Two 6001 bearings carry a 12 mm stainless spindle that steers a water jet. Something must hold their inner rings apart, and the same part is used again between the last ring and the link that the spindle carries. The inner rings are 17.1 mm outside and turn inside outer rings and a fixed plate hole of 24.5 mm. The housing has room for at most 4.5 mm between the bearings. Recoil tips the spindle with 22.4 N m, measured at the lower bearing, so spreading the bearings is worth having. Outer rings will be spaced to match. Water gets in; 48 pieces are needed a year.

Spacing pays directly here. With the bearings touching, their centres would be 8 mm apart and 22.4 N m would put 2.8 kN on the upper one. A 4 mm ring makes that distance 12 mm and the force 1.9 kN, and it still fits the 4.5 mm of room.

The bore is 12.1 mm, so the ring slides over the 12 mm spindle but stays centred. Its outside is 15.5 mm, less than the inner ring's 17.1 mm. It therefore bears only on parts that turn together and touches neither the outer ring nor the fixed plate.

It is turned from 303 stainless bar, which cuts cleanly and does not rust against the spindle. Plain flat ends are all it needs; their parallelism matters most, because a wedge would tilt the bearing rings.

CAD program (CadQuery, mm):

```python
"""Inner spacer."""

import cadquery as cq

SPACER_W = 4
SPACER_IN = (12.1, 15.5)


def spacer(inner, outer, width=SPACER_W):
    return cq.Workplane("XY").circle(outer / 2).circle(inner / 2).extrude(width)


result = spacer(*SPACER_IN)
```
